The gripping skin of a mecanum wheel's roller is wanted, 108,000 a year. It covers a nylon core 27 mm long, arched from 8.2 mm diameter at the middle to 4.8 mm at the ends, which turns between two faces 27.6 mm apart. The roller's middle is 24.4 mm from the wheel's axle and its axis stands at 45° to it; nine rollers, 40° apart, must together roll as a 60 mm circle under up to 6 N each, on classroom floors and tables. The wheel's body leaves room for a barrel of 12.4 mm at the middle and 9 mm at the ends.

The 60 mm circle sets the outside. At the middle the radius is 30 − 24.4 = 5.6 mm. Near the end, 13.3 mm along the slanted axis, the core's axis is 26.15 mm from the axle, so only about 3.85 mm is left. A single arc through these points gives the barrel and leaves an almost even 1.44 mm skin over the core.

TPE grips smooth floors and can be injected straight over the nylon, which saves gluing at this volume. It must be a grade made to bond to nylon: common TPE doesn't stick to it, and the smooth core has nothing to key it. The mould parts round the middle, where the roller is thickest, and I allow a seam 0.06 mm high there, up to the full 11.2 mm.

The skin is 26.6 mm long, 0.2 mm short of the core at each end, so hard nylon takes the end thrust and the soft edge doesn't drag. The edges are rounded by 0.4 mm. What remains still spans about 41° of the wheel, enough for the 40° spacing.

The model, in CadQuery:

```python
"""Roller tread."""

import cadquery as cq

ROLLER_D = 11.2
ROLLER_END_D = 7.8
ROLLER_L = 27
TREAD_T, THRUST_T = 1.5, 0.2
TREAD_SEAM = (0.06, 0.4)  # the mould's seam round the middle: its height, and its whole width on the barrel


def barrel(inset, length):
    end = ROLLER_END_D / 2 - inset
    return (
        cq.Workplane("XZ")
        .moveTo(end, -length / 2)
        .threePointArc((ROLLER_D / 2 - inset, 0), (end, length / 2))
        .lineTo(0, length / 2)
        .lineTo(0, -length / 2)
        .close()
        .revolve(360, (0, 0, 0), (0, 1, 0))
    )


rise, width = TREAD_SEAM
seam = (
    cq.Workplane("XZ")
    .polyline([
        (0, -width),
        (ROLLER_D / 2 - 2 * rise, -width),
        (ROLLER_D / 2, 0),
        (ROLLER_D / 2 - 2 * rise, width),
        (0, width),
    ])
    .close()
    .revolve(360, (0, 0, 0), (0, 1, 0))
)

tread = (
    barrel(rise, ROLLER_L - 2 * THRUST_T)
    .faces("|Z").edges().fillet(0.4)
    .union(seam)
    .cut(barrel(TREAD_T, ROLLER_L))
)

result = tread
```
